Pan and tilt of a camera head each need a wheel that is driven by a small worm and holds still without power. Datum: the spindle axis and the outer face of the spindle bearing.

- Worm: steel, one right-hand start, module 0.8, 12 mm pitch diameter, 20° flanks. Its axis is 26.1 mm from the spindle axis and 10.5 mm above the bearing face.
- Motor: 600 rpm. The head must turn at 60°/s or more.
- Spindle: 16.99 mm, with a flat 7.8 mm from the axis from 2 mm up. A ring nut above the wheel clamps it against the bearing; the spindle ends at 17 mm.
- The bearing's inner ring is 19.9 mm across. The fixed housing round it has a 23 mm bore and rises 1.2 mm.
- Peak torque 2.5 N m.
- 300 a year.

The centre distance leaves 20.1 mm for the wheel's pitch radius, which at module 0.8 means 50 teeth. The head then turns at 600 × 6 / 50 = 72°/s. With one start the lead angle is only 3.8°, so friction keeps the wheel from driving the worm.

Phosphor bronze runs well against the steel worm. The blank is turned and bored, then hobbed with teeth slanted to the worm's lead.

The toothed rim is 7 mm wide, from 7 to 14 mm, centred on the worm's axis. At 2.5 N m a tooth carries 125 N, about 55 MPa at its root with a form factor of 0.4.

Below the rim a 27 mm hub holds a radial M3 thread for a set screw on the spindle's flat. The lowest 1.6 mm is only 19.6 mm across: it presses on the inner ring alone, and the hub clears the housing by 0.4 mm. At 14 mm high the wheel leaves 3 mm of spindle for the nut.

CAD program (CadQuery, mm):

```python
"""Worm wheel. The spindle's axis is z, and the bearing's outer face lies at z = 20."""

import math
import cadquery as cq

SIDES = (-1, 1)


def polar(radius, angle):
    return radius * math.cos(math.radians(angle)), radius * math.sin(math.radians(angle))


LEAD_IN = 0.4
SHAFT_D = 17
FRAME_T = 3
FRAME_Z = 5
MODULE = 0.8
WHEEL_TEETH = 50
WORM_D = 12
WORM_Z = 30.5
WHEEL_FACE = 7
BACKLASH = 0.03
WORM_LEAD = math.pi * MODULE
HELIX = math.degrees(math.atan(MODULE / WORM_D))
WHEEL_PITCH_R = MODULE * WHEEL_TEETH / 2 / math.cos(math.radians(HELIX))
WHEEL_TWIST = math.degrees(WHEEL_FACE * math.sin(math.radians(HELIX)) / (MODULE * WHEEL_TEETH / 2))
HOUSING_Z = FRAME_Z + FRAME_T
HOUSING_T = 12
HOUSING_LIP = 1.2
WHEEL_SCREW_Z = HOUSING_Z + HOUSING_T + 4.6


def wheel_hub(z0):
    hub = HOUSING_Z + HOUSING_T
    step_h = HOUSING_LIP + 0.4
    return (
        cq.Workplane("XY", origin=(0, 0, hub))
        .circle(19.6 / 2)
        .extrude(step_h)
        .faces(">Z")
        .workplane()
        .circle(27 / 2)
        .extrude(z0 - hub - step_h)
    )


def make_worm_wheel():
    """Helical involute teeth; at the lower face a tooth stands on +x."""
    pitch_r = WHEEL_PITCH_R
    base_r, z0 = pitch_r * math.cos(math.radians(20)), WORM_Z - WHEEL_FACE / 2
    involute = lambda r: math.tan(math.acos(base_r / r)) - math.acos(base_r / r)
    radii = (pitch_r - 1.25 * MODULE, pitch_r, pitch_r + MODULE)
    flank = [(r, math.degrees((WORM_LEAD / 2 - BACKLASH) / (2 * pitch_r) + involute(pitch_r) - involute(r))) for r in radii]
    step = 360 / WHEEL_TEETH

    teeth = cq.Workplane("XY", origin=(0, 0, z0)).moveTo(*polar(flank[0][0], flank[0][1] - step))
    for k in range(WHEEL_TEETH):
        rising, falling = ([polar(r, k * step + s * a) for r, a in flank] for s in SIDES)
        teeth = (
            teeth.lineTo(*rising[0])
            .threePointArc(rising[1], rising[2])
            .lineTo(*falling[2])
            .threePointArc(falling[1], falling[0])
        )
    teeth = teeth.close().twistExtrude(WHEEL_FACE, WHEEL_TWIST)

    screw_hole = cq.Workplane("YZ", origin=(0, 0, WHEEL_SCREW_Z)).circle(3 / 2).extrude(-14)
    return (
        teeth.union(wheel_hub(z0))
        .faces("<Z")
        .workplane(origin=(0, 0, 0))
        .hole(SHAFT_D)
        .faces("<Z")
        .edges(cq.selectors.RadiusNthSelector(0))
        .chamfer(LEAD_IN)
        .cut(screw_hole)
    )


result = make_worm_wheel()
```
